The hub joins the turning face of a hollow gear unit to a robot link on a lunar rover, and a dust seal runs on it. From the gear's face as datum: eight M4 threads on a 46 mm circle, a locating recess 31 mm wide and 1 mm deep, and a fast-spinning 26 mm shaft that stands 1 mm proud. The seal suits a 55 mm shaft and fills the first 8 mm; a fixed ring with a 56 mm bore reaches up to 9.5 mm. The link is 9 mm thick, has a 30 mm locating bore, and is clamped by M4 stainless steel screws that pass through it into the gear: eight, but seven at the arm's wrist, where the link covers one hole. A 12 mm cable tube is bonded in the centre and turns with the hub. Peak torque is 92 N m, in vacuum and dust. Seven are needed a year.

Everything here is round and shares one axis, so the hub is turned, then drilled. I use 7075-T6. The 55 mm rim is hard anodised, because the seal rubs there in dust and would score bare aluminium. The layer, 0.05 mm thick, grows by half of that on each side, so the rim is first turned to 54.95 mm. All other faces are masked, so that the spigots keep their fits and the clamped faces stay bare.

The body is 11 mm high, which lifts the link 1.5 mm clear of the fixed ring. A 30.95 mm spigot, 0.8 mm long, centres it in the gear's recess. On top, a 29.95 mm spigot, 3 mm high, centres the link.

The spinning shaft needs room, so the underside is bored 27.5 mm to a height of 2 mm. That leaves 1 mm above the shaft's end and 0.75 mm round it. Above, the bore narrows to 12.1 mm, with 0.1 mm for the cable tube's adhesive over 12 mm of length.

Eight 4.5 mm holes pass the screws. At 92 N m each of the wrist's seven has a share of 92 / (7 x 0.023) = 571 N, which the clamped faces must carry by friction. Common stainless screws can't give that: an A2-70 M4 at 70% of its yield clamps with 0.7 x 450 x 8.78 = 2770 N, which at a friction of 0.15 holds 415 N, and even eight would slip at 76 N m. So I choose stainless screws of class A4-100, which yield at 800 MPa. Tightened to the same 70%, they clamp with 0.7 x 800 x 8.78 = 4920 N and hold 738 N each, so the wrist's seven carry 7 x 738 x 0.023 = 119 N m. A 0.5 mm chamfer at the foot leads the rim into the seal.

The part in CadQuery (millimetres):

```python
"""Output hub 20."""

import cadquery as cq

CLEARANCE = {3: 3.4, 4: 4.5, 5: 5.5, 6: 6.6, 8: 9, 10: 11}
SLIP = 0.05  # a pilot is so much under its bore
BOND = 0.1  # a bonded spigot is so much under its socket
LEAD = 0.5  # lead-in chamfer

# The hub is drawn from z = 0 on the gear's output face
shaft_d = 26
out_pcd = 46
out_threads = 8
out_m = 4
hub_d = 55  # the seal's land

HUB_T = 11
PILOT_D = 30
PILOT_H = 3
LINER_D = 12

pilot, top = shaft_d + 5 - SLIP, HUB_T + PILOT_H

hub = (
    cq.Workplane("XY")
    .circle(hub_d / 2)
    .extrude(HUB_T)
    .faces("<Z")
    .edges()
    .chamfer(LEAD)
    .faces(">Z")
    .edges()
    .chamfer(1)
)

# Pilots into the gear and into the moving link
gear_pilot = cq.Workplane("XY").circle(pilot / 2).extrude(-0.8).faces("<Z").edges().chamfer(0.3)
link_pilot = cq.Workplane("XY").workplane(offset=HUB_T).circle((PILOT_D - SLIP) / 2).extrude(PILOT_H)
hub = hub.union(gear_pilot).union(link_pilot)

# Socket for the liner, with a lead-in at the top, and room for the shaft below
hub = (
    hub.faces(">Z")
    .workplane()
    .hole(LINER_D + BOND)
    .faces(">Z")
    .edges()
    .chamfer(LEAD)
)
hub = hub.cut(cq.Workplane("XY").workplane(offset=-0.8).circle((shaft_d + 1.5) / 2).extrude(2 + 0.8))

# The screws that hold the moving link on the output: one in each of its threads
screws = (
    cq.Workplane("XY")
    .polarArray(out_pcd / 2, 0, 360, out_threads)
    .circle(CLEARANCE[out_m] / 2)
    .extrude(HUB_T)
)

# The rim is drawn as hard anodised; the M4 screws are stainless, class A4-100, tightened to 4.9 kN
result = hub.cut(screws)
```
